Uprights are wanted for a safety railing beside a machine, 160 a year. The railing is assembled on site from clamp fittings for 33.7 mm tube, each held by a set screw.

Heights from the floor: the base flange's socket has its bottom at 8 mm and its rim at 85. Two fittings slide over the upright and carry rails at 400 and 800. The top fitting carries a rail at 1200, and its downward socket ends 23 mm below that rail's centre.

Uprights stand up to 1538 mm apart. The top rail must take 300 N per metre pushed outward, and give no more than 30 mm. Indoors, with coolant splashes; it must be easy to see.

The fittings fix the outside diameter, so wall and steel grade have to carry the load. One upright takes 300 x 1.538 = 461 N at the top rail. Its lever down to the flange's rim is 1115 mm, which makes 514 N m.

With a 4 mm wall the tube's section modulus is 2486 mm³ and the stress 207 N/mm². S235 would be left with little more than a tenth in hand, so I choose S355. Steel grade doesn't change the deflection: with I = 41,900 mm⁴ it comes to 24 mm, inside the 30 allowed.

The length is 1200 - 23 - 8 = 1169 mm, so the tube seats at both ends. It is sawn square and painted yellow. There are no holes: set screws grip anywhere, and a hole near the base would weaken the most loaded section.

CAD program (build123d, mm):

```python
"""Railing post. z = 0 is its lower end, 8 mm above the floor."""

from build123d import *

TUBE = 33.7
TUBE_WALL = 4
RAIL_LEVELS = (400, 800, 1200)
SOCKET_START = 23
BASE_T = 8


def outline(points, plane=Plane.XY):
    """A sketch of one polygon; a third number rounds that corner."""
    with BuildSketch(plane) as sketch:
        Polygon(*[p[:2] for p in points], align=None)
        for p in points:
            if len(p) == 3:
                fillet(sketch.vertices().sort_by_distance((p[0], p[1], 0))[0], p[2])
    return sketch.sketch


def turned(profile, mode=Mode.ADD):
    """A profile of (diameter, z) points, revolved about z."""
    revolve(outline([(d / 2, z) for d, z in profile], Plane.XZ), Axis.Z, mode=mode)


def ring(outside, bore, z0, z1, edge=0):
    """A plain ring about z, with its four edges broken by edge."""
    if edge:
        turned([(bore + 2 * edge, z0), (outside - 2 * edge, z0), (outside, z0 + edge), (outside, z1 - edge),
                (outside - 2 * edge, z1), (bore + 2 * edge, z1), (bore, z1 - edge), (bore, z0 + edge)])
    else:
        turned([(bore, z0), (outside, z0), (outside, z1), (bore, z1)])


length = RAIL_LEVELS[-1] - SOCKET_START - BASE_T

with BuildPart() as part:
    ring(TUBE, TUBE - 2 * TUBE_WALL, 0, length)

result = part.part
```
